Holds a flooded motor on the axis of a thruster's duct. Stations are mm behind the duct's lip.

- Duct pockets at top, bottom and sides: 7.7 wide narrowing to 7.4, floor radius 43.6 to 43.5, stations 0 to 13.6. ST2.9 x 13 screws enter radially at station 6, heads at radius 48.3 (top one 49.4).
- Two flanged sleeves, 5.5 outside, for a 4 mm shaft. Flanges seat at stations −3.3 and 18.4.
- Stator: bore 8.12, keyway at the top, 1.6 wide to radius 5, stations 7.3 to 16.75. Three 1 mm leads run forwards at radius 10.9 into potting resin, at 190°, 230° and 270° anticlockwise from the right, seen from the nose.
- Propeller hub: 40 across, from station 6.6. Its two blades, 76 across, stay aft of station 9 at the hub and 17 at the tips.
- Nose: 40 across, rim at −8.5, two M3 screws 16.2 either side of the axis.
- Shaft collar: 10 across, stations −9.7 to −4.7. Its radial set screw needs a key. A washer, 8 across and 0.5 thick, lies behind it, where a feeler checks the shaft's 0.3 mm end float.
- Loads: 23.2 N ahead, 17.9 N astern, 0.235 N m.
- Salt water, 3,000 m. 5,000 yearly.

Bearings, stator and duct must share one axis, so I make their carrier as one polycarbonate injection moulding.

A central tube holds both sleeves in seats of 5.5 mm H7. Moulding can't hold that 0.012 mm band, so the seats are moulded at about 5.3 mm and reamed to the size drawn. The stator slides over the same tube to a shoulder at station 7.3. A key 1.4 mm wide and 0.7 mm high takes the torque: 0.235 N m at 4.4 mm radius is 53 N, or about 9 MPa on its flank.

A 3 mm web joins tube and hub. A curved window in it, 5.5 mm wide, passes the leads. At their radius it is open from about 195° to 271°, so the leads at 190° and 270° bend towards its middle in the resin behind the web. A wall surrounds the collar, and a 4 mm side opening admits the key. Potting resin would run in through that opening and over the wall, so a silicone mould plugs both pocket and opening during the pour, and the collar goes on afterwards.

Four arms end in feet that fit the pockets with 0.1 mm of play. Each takes 5.8 N of thrust. The screws cut into 2.4 mm pilots, 9.5 mm deep, which run on from foot into arm, so the arms are about 5 mm thick there. Two bosses take brass inserts for the nose screws.

The model, in CadQuery:

```python
"""Motor base."""

import math
import cadquery as cq

DRAFT = 0.7
TAPER = math.tan(math.radians(DRAFT))
BODY_R = 20  # nose, base and propeller hub
QUARTERS = (0, 90, 180, 270)
INSERT_D = 4
INSERT_HOLE = 6
SCREW_Y = 6
TAPPER_PILOT = 2.4
PILOT_DEPTH = 9.5
BASE_Y, BASE_END_Y, CREASE_Y = -8.5, 6, -1.5
BASE_BORE_R, BASE_DRAFT = 17.5, 2
WEB_Y, WEB_T = -2.8, 3
GUARD_R, POCKET_R, GUARD_Y, POCKET_Y = 7.7, 6, -8.8, -3.3  # the wall round the collar
TUBE_ROOT_D, TUBE_D, TUBE_BORE, SHOULDER_Y, TUBE_END_Y, TUBE_DRAFT = 10, 8, 4.4, 7.3, 18.4, 0.55
KEY_W, KEY_H = 1.4, 0.7  # holds the stator against its torque
NOSE_SCREW_X, BOSS_D = 16.2, 7.2
ACCESS_ANGLE, ACCESS_W, ACCESS_DEPTH = -65, 4, 5  # lets water in, the key to the collar's screw and a feeler to its washer
WINDOW_R, WINDOW_W, WINDOW_FROM, WINDOW_ARC = 12, 5.5, 208, 50  # the phase leads pass the web here
ARM_ROOT, ARM_TIP = (19.2, -8.4, 5.7, 5.8), (43, 3, 11.6, 4.6)  # radius, leading edge, trailing edge, thickness
ARM_BLEND = ((19.2, 1.8), (20.3, 0.5), (21.4, 0), (37.6, 0), (38.5, 0.5), (39.2, 1.2))  # radius, added thickness
FOIL_EDGE = 0.6
FOOT_R, FOOT_INNER_R, FOOT_W, FOOT_Y, FOOT_KNEE_Y, FOOT_END_Y = 43.5, 39, 7.5, 2, 6.3, 13.6
SHEET_T = 0.35
SHEETS = 27
STACK_L = SHEETS * SHEET_T
EDGE = 0.3  # lead-in chamfers
BUSH_D = 5.5
BUSH_SEAT_L = 3.5


def polar(r, angle, y):
    return cq.Vector(r * math.cos(math.radians(angle)), y, r * math.sin(math.radians(angle)))


def across(y):
    """A workplane square to the axis at a station; it faces aft and its y runs along X."""
    return cq.Workplane("ZX", origin=(0, y, 0))


def radial(angle, r):
    """The plane that faces outward at an angle and a radius; its x runs aft."""
    return cq.Plane(origin=polar(r, angle, 0), xDir=(0, 1, 0), normal=polar(1, angle, 0))


def outline(corners):
    """A polygon from (x, y) or (x, y, corner radius)."""
    shape = cq.Sketch().polygon([c[:2] for c in (*corners, corners[0])])
    for x, y, *radius in corners:
        if radius:
            shape = shape.vertices(cq.NearestToPointSelector((x, y, 0))).fillet(radius[0]).reset()
    return shape


def foil(r, lead, trail, thick):
    """A section of an arm: two arcs that meet in round edges."""
    nose = FOIL_EDGE
    half = (trail - lead) / 2 - nose
    flank = ((thick / 2) ** 2 + half ** 2 - nose ** 2) / (thick - 2 * nose)
    u, v = half * flank / (flank - nose), nose * (flank - thick / 2) / (flank - nose)
    return (
        cq.Workplane("YZ", origin=(r, (lead + trail) / 2, 0))
        .moveTo(u, v)
        .threePointArc((0, thick / 2), (-u, v))
        .threePointArc((-(half + nose), 0), (-u, -v))
        .threePointArc((0, -thick / 2), (u, -v))
        .threePointArc((half + nose, 0), (u, v))
        .close()
        .val()
    )


def vane(root, tip, blend):
    """An arm, which thickens where it meets the hub and its foot."""
    sections = []
    for r, extra in (*blend, (tip[0], 0)):
        _, lead, trail, thick = (a + (b - a) * (r - root[0]) / (tip[0] - root[0]) for a, b in zip(root, tip))
        sections.append(foil(r, lead, trail, thick + extra))
    return cq.Workplane(obj=cq.Solid.makeLoft(sections, True))


def wedge(rows):
    """A foot, from rows of station, inner radius, outer radius and width."""
    sections = [
        cq.Workplane("XZ", origin=((inner + outer) / 2, y, 0)).rect(outer - inner, width).val()
        for y, inner, outer, width in rows
    ]
    return cq.Workplane(obj=cq.Solid.makeLoft(sections, True))


def foot_r(y):
    return FOOT_R - (y - FOOT_Y) * TAPER


def foot_w(y):
    return FOOT_W - 2 * (y - FOOT_Y) * TAPER


def lead_window(y, width):
    """A curved slot round the axis."""
    start, end = WINDOW_FROM, WINDOW_FROM + WINDOW_ARC
    middle = (start + end) / 2
    inner, outer = WINDOW_R - width / 2, WINDOW_R + width / 2
    arcs = [
        (polar(outer, start, y), polar(outer, middle, y), polar(outer, end, y)),
        (polar(outer, end, y), polar(WINDOW_R, end, y) + polar(width / 2, end + 90, 0), polar(inner, end, y)),
        (polar(inner, end, y), polar(inner, middle, y), polar(inner, start, y)),
        (polar(inner, start, y), polar(WINDOW_R, start, y) + polar(width / 2, start - 90, 0), polar(outer, start, y)),
    ]
    return cq.Wire.assembleEdges([cq.Edge.makeThreePointArc(*arc) for arc in arcs])


def make_motor_base():
    slope, web_end = math.tan(math.radians(BASE_DRAFT)), WEB_Y + WEB_T
    tube_end_r = TUBE_D / 2 - (TUBE_END_Y - SHOULDER_Y) * math.tan(math.radians(TUBE_DRAFT))
    nose_screws = [(0, NOSE_SCREW_X), (0, -NOSE_SCREW_X)]

    # Hub, web, the wall round the collar and the bearing tube
    base = cq.Workplane("XY").placeSketch(outline([
        (BODY_R, BASE_Y), (BODY_R + (CREASE_Y - BASE_Y) * TAPER, CREASE_Y), (BODY_R - 0.15, CREASE_Y), (BODY_R - 0.3, BASE_END_Y, 0.3),
        (BASE_BORE_R, BASE_END_Y), (BASE_BORE_R - 0.2, web_end, 0.8), (TUBE_ROOT_D / 2 + 0.2, web_end, 1),
        (TUBE_ROOT_D / 2, SHOULDER_Y), (TUBE_D / 2, SHOULDER_Y), (tube_end_r, TUBE_END_Y - EDGE), (tube_end_r - EDGE, TUBE_END_Y),
        (BUSH_D / 2 + EDGE, TUBE_END_Y), (BUSH_D / 2, TUBE_END_Y - EDGE), (BUSH_D / 2, TUBE_END_Y - BUSH_SEAT_L), (TUBE_BORE / 2 + 0.15, TUBE_END_Y - BUSH_SEAT_L - EDGE),
        (TUBE_BORE / 2, POCKET_Y + BUSH_SEAT_L + EDGE), (BUSH_D / 2, POCKET_Y + BUSH_SEAT_L), (BUSH_D / 2, POCKET_Y + EDGE), (BUSH_D / 2 + EDGE, POCKET_Y),
        (POCKET_R - 0.1, POCKET_Y, 0.5), (POCKET_R, GUARD_Y), (GUARD_R, GUARD_Y), (GUARD_R + 0.1, WEB_Y, 0.6),
        (BASE_BORE_R - 0.2, WEB_Y, 0.6), (BASE_BORE_R, BASE_Y),
    ])).revolve(360, (0, 0, 0), (0, 1, 0))
    key = across(SHOULDER_Y).center(TUBE_D / 2, 0).rect(2 * KEY_H, KEY_W).extrude(STACK_L, taper=TUBE_DRAFT)
    base = base.union(key)

    # Bosses for the nose cone's inserts
    bosses = across(BASE_Y).pushPoints(nose_screws).circle(BOSS_D / 2).extrude(CREASE_Y - BASE_Y, taper=-DRAFT)
    base = base.union(bosses)

    # Four swept arms, each with a foot
    arm = vane(ARM_ROOT, ARM_TIP, ARM_BLEND)
    foot = wedge([
        (y, inner, foot_r(y), foot_w(y))
        for y, inner in ((FOOT_Y, FOOT_R - 0.5), (FOOT_KNEE_Y, FOOT_INNER_R - 0.1), (FOOT_END_Y, FOOT_INNER_R))
    ])
    pilot = cq.Workplane("YZ", origin=(FOOT_R, SCREW_Y, 0)).circle(TAPPER_PILOT / 2).extrude(-PILOT_DEPTH)
    arm = arm.union(foot).cut(pilot)
    for angle in QUARTERS:
        base = base.union(arm.rotate((0, 0, 0), (0, 1, 0), angle))

    inserts = across(BASE_Y).pushPoints(nose_screws).circle(INSERT_D / 2).extrude(INSERT_HOLE, taper=TUBE_DRAFT)
    base = base.cut(inserts)
    window = cq.Solid.makeLoft([lead_window(web_end, WINDOW_W), lead_window(WEB_Y, WINDOW_W - 2 * WEB_T * slope)], True)
    base = base.cut(cq.Workplane(obj=window))

    # Side opening through rim and wall
    access = (
        cq.Workplane(radial(ACCESS_ANGLE, POCKET_R - 1))
        .polyline([
            (GUARD_Y - 1, -ACCESS_W / 2 - 5 * slope), (BASE_Y + ACCESS_DEPTH, -ACCESS_W / 2),
            (BASE_Y + ACCESS_DEPTH, ACCESS_W / 2), (GUARD_Y - 1, ACCESS_W / 2 + 5 * slope),
        ])
        .close()
        .extrude(BODY_R)
    )
    return base.cut(access)


result = make_motor_base()
```
